Closing an instrument tube against 46 MPa of sea water is this cap's job. The tube is 156 mm outside and 134 mm inside at its seal land, which is 26 mm deep, and has six M5 threads, 12 mm deep, on a 145 mm circle in its end face (the datum). On the inner side the cap carries an instrument of up to 4.2 kg on a 126 mm flange, with three M5 screws on a 114 mm circle. In the middle of the outer side it takes an M12×1.5 connector with a 26 mm stem and a face seal, whose wires lead inside. Each vehicle has four such ends, all to be served by one part, so 16 are made a year.

The sea presses on this cap with 46 × π/4 × 156² = 880 kN, so it is a thick plate before it is anything else. I turn it from 7075-T6: a 20 mm flange and a 24 mm spigot, 44 mm together. As a plate resting on the tube's edge it sees 1.24 × 46 × (73/44)² = 157 MPa in the middle, and the connector's hole roughly doubles that, to about 320 MPa. The flange bears on the tube's end at about 210 MPa. The alloy takes both.

The spigot is 0.06 mm under the bore. Its groove, 129.5 mm across, squeezes a 3 mm O-ring by 25%. The M12 thread runs 29 mm deep for the 26 mm stem, and a 10.5 mm hole goes on through for the wires. The instrument's three threads are blind, so they add no leak path. The six cap screws only hold the cap on at the surface; at depth the sea does that.

The model, in CadQuery:

```python
"""End cap."""

import cadquery as cq

SLIP = 0.06
LEAD_IN = 0.5
TUBE_D, TUBE_BORE = 156, 134
CAP_T, CAP_SPIGOT, CAP_PCD, SENSOR_PCD, CAP_THREAD = 20, 24, 145, 114, 29  # 44 thick: about 320 MPa at the port's edge at 4500 m
PITCH = {3: 0.5, 4: 0.7, 5: 0.8, 6: 1, 8: 1.25, 10: 1, 12: 1.5, 16: 1.5}
CLEARANCE = {3: 3.4, 4: 4.5, 5: 5.5, 6: 6.6, 8: 9, 10: 11}
PORT = 12


def tap(size, depth):
    """A blind thread down from the origin, with the tap drill's run-out."""
    core, end = (size - PITCH[size]) / 2, -depth
    floor = end - 2 * PITCH[size]
    return (
        cq.Workplane("XZ")
        .polyline([(0, 0.5), (size / 2, 0.5), (size / 2, end), (core, end), (core, floor), (0, floor - 0.6 * core)])
        .close()
        .revolve(360, (0, 0, 0), (0, 1, 0))
        .val()
    )


def gland(bore_d, z, cord=2):
    """An O-ring groove round a spigot: 25% squeeze."""
    return (
        cq.Workplane("XY", origin=(0, 0, z - 0.7 * cord))
        .circle((bore_d + 1) / 2)
        .circle((bore_d - 1.5 * cord) / 2)
        .extrude(1.4 * cord)
    )


SENSOR = cq.Plane(origin=(0, 0, -CAP_SPIGOT), xDir=(1, 0, 0), normal=(0, 0, -1))


def make_end_cap():
    spigot = (
        cq.Workplane("XY")
        .circle((TUBE_BORE - SLIP) / 2)
        .extrude(-CAP_SPIGOT)
        .faces("<Z").edges().chamfer(1)
    )
    cap = (
        cq.Workplane("XY")
        .circle(TUBE_D / 2)
        .extrude(CAP_T)
        .faces("<Z").edges().chamfer(LEAD_IN)
        .faces(">Z").edges().chamfer(1)
        .union(spigot)
        .cut(gland(TUBE_BORE, -CAP_SPIGOT / 2, cord=3))
    )
    cap = (
        cap.faces(">Z").workplane(origin=(0, 0, CAP_T))
        .cboreHole(PORT - PITCH[PORT], PORT, CAP_THREAD)
        .faces(">Z").workplane(origin=(0, 0, CAP_T))
        .polarArray(CAP_PCD / 2, 0, 360, 6)
        .hole(CLEARANCE[5], CAP_T + 1)
    )
    thread = tap(5, 12)
    sensor_screws = (
        cq.Workplane(SENSOR)
        .polarArray(SENSOR_PCD / 2, 30, 360, 3)
        .eachpoint(lambda loc: thread.moved(loc), useLocalCoordinates=True)
    )
    return cap.cut(sensor_screws)


result = make_end_cap()
```
